Two battery cells lie in line above a circuit board, only 0.7 mm from it, and soft cushions share that gap. If a cell's sleeve wears through, its bare can must not touch the board's copper. We need a piece that prevents this, 50,000 a year.

Datum: the midpoint between the cells' two end tabs, on the board's centre line. The tabs go through slots 0.7 mm wide, 130.9 mm apart between centres, each with a solder land 0.4 mm wide round it. A sensing tap, 2 x 0.3 mm, passes through the board 0.15 mm from the datum. Thermistor beads, 2.4 mm in diameter, stand on the board 7 mm to one side. The cells are 18.4 mm in diameter.

The danger lies along the line where the round cans come nearest the board, so a strip is enough. At 11 mm wide its edges are where the can has already risen 1.8 mm further away. It also stays 0.3 mm clear of the thermistor beads.

It runs from one tab's solder land to the other's: 130.9 − 0.7 − 0.8 = 129.4 mm. Any longer and it would lie on solder. A 3 mm hole lets the sensing tap through.

Insulating card, 0.2 mm thick, resists being cut by a solder point better than a thin film and leaves most of the gap to the cushions. It is self-adhesive and die-cut, with 1.2 mm corner radii.

The part in CadQuery (millimetres):

```python
"""Barrier. It parts the cells' cans from the board, from one tab's land to the other's."""

import cadquery as cq

STEP_X = -45.3
WALL = 1.5
LABEL_R = 1.2
CELL_L = 65
STRIP_T = 0.3
LINK_T = 2 * STRIP_T
MINUS_X = STEP_X + WALL + 0.1
CELL1_X = MINUS_X + STRIP_T
LINK_X = CELL1_X + CELL_L
CELL2_X = LINK_X + LINK_T
PLUS_X = CELL2_X + CELL_L
BARRIER_W, BARRIER_T, BARRIER_HOLE = 11, 0.2, 3
SLOT_W = 0.7
LAND = 0.4
TAP_X = CELL2_X - STRIP_T / 2
BARRIER_X, BARRIER_L = (CELL1_X + PLUS_X) / 2, PLUS_X - MINUS_X - SLOT_W - 2 * LAND


barrier = (
    cq.Workplane("XY")
    .box(BARRIER_L, BARRIER_W, BARRIER_T, centered=(True, True, False))
    .edges("|Z")
    .fillet(LABEL_R)
    .faces(">Z")
    .workplane()
    .pushPoints([(TAP_X - BARRIER_X, 0)])
    .hole(BARRIER_HOLE)
)

result = barrier
```
